Each end panel of a mobile robot has a long slot that must be closed by a dark window: at the front a time-of-flight sensor looks out through it, and at both ends a lamp shines through a fine slit above. From the slot's centre, the slot is 388 mm long and 25 mm high, and the slit lies 17 mm up, 3 mm high. The panel's inner face is upright and curved to a radius of 493 mm. The shell behind leaves an opening 408 mm wide that ends 23.5 mm above the slot's centre. The window is fixed from inside and carries no load. With two on each robot, 800 are needed a year.

Because the panel is curved in one direction only, a flat strip can be bent to fit it. I laser-cut it from 3 mm tinted acrylic, which hides what is behind, and bend it hot over a form to an outer radius of 492.95 mm. How well the sensor sees through the tint is to be tested with the chosen sheet.

One strip serves slot and slit. It is 38 mm high and sits 2.5 mm above the slot's centre, so it overlaps the slot by 4 mm below and the slit by 3 mm above. Across the chord it measures 400 mm, for 6 mm of overlap at each end.

Those margins take the tape. They also keep it inside the shell's opening, with 4 mm free at each end and 2 mm at the top. It has no holes, where acrylic would crack first.

The part in build123d (millimetres):

```python
"""Lens. The origin is on the axis of the bend, at the strip's mid height, 2.5 mm above the level of the slot's centre; z is up, and the outer face is toward -y."""

import math
from build123d import *

WALL = 3
SHELL = (246, 344, 490, 75)  # at the top edge
LENS_L = 400
LENS_H = 38
LENS_T = 3


def polygon(points, plane=Plane.XY):
    """A sketch through corners (u, v) or (u, v, radius)."""
    with BuildSketch(plane) as sketch:
        with BuildLine():
            Polyline(*[p[:2] for p in points], close=True)
        make_face()
        for p in points:
            if len(p) > 2:
                fillet(sketch.vertices().sort_by_distance((p[0], p[1], 0))[0], p[2])
    return sketch.sketch


LENS_R = SHELL[2] + 6 - WALL - 0.05
r = LENS_R
t = LENS_T
length = LENS_L
height = LENS_H

angle = 2 * math.degrees(math.asin(length / 2 / r))
with BuildPart() as strip:
    revolve(polygon([(r - t, -height / 2), (r, -height / 2), (r, height / 2), (r - t, height / 2)], Plane.XZ.rotated((0, 0, -90 - angle / 2))), Axis.Z, angle)

result = strip.part
```
